A 0.55 kg battery pack sits in a chamber that opens downward under a robotic mower. This part keeps it from falling out when the cover below is removed, and holds it while the mower drives.

Measure from the pack's centre line. Two screw bosses stand 58 mm to each side, their faces level and 2 mm below the pack. They take 4.2 mm tapping screws with 8 mm heads. A foam pad, 14 × 70 × 3 mm, is glued to the part and fills the 2 mm gap. The chamber's walls are 67 mm from the centre line, and 8 mm are free on each side of the line through the screws. Design for twice the pack's weight, 11 N, spread over the pad. The place can get damp. Owners take the part off to change the battery. 30,000 a year.

A flat strip across the two bosses is enough. It is 130 × 14 × 1 mm, as wide as the pad, with 4.5 mm holes 116 mm apart and 3 mm corner radii for the owner's fingers.

With 11 N over the middle 70 mm the bending moment is 223 N mm, and 223 / 2.33 gives 96 MPa, under half the yield of soft 304 stainless. The strip sags 1.3 mm, which is acceptable for a retainer. A hard knock will bend it further, so it isn't a rigid clamp.

Stainless strip needs no coating in a damp chamber. One tool pierces the holes and blanks the outline, and tumbling takes off the burrs.

The part in CadQuery (millimetres):

```python
"""Battery strap."""

import cadquery as cq

LARGE_CLEAR = 4.5
STRAP_SCREWS = [(574, -58), (574, 58)]
STRAP_T = 1
STRAP_W = 14
STRAP_L = 2 * STRAP_SCREWS[1][1] + 14


def make_strap():
    return (
        cq.Workplane("XY")
        .box(STRAP_W, STRAP_L, STRAP_T, centered=(True, True, False))
        .edges("|Z")
        .fillet(3)
        .cut(
            cq.Workplane("XY")
            .pushPoints([(0, y) for _, y in STRAP_SCREWS])
            .circle(LARGE_CLEAR / 2)
            .extrude(STRAP_T)
        )
    )


result = make_strap()
```
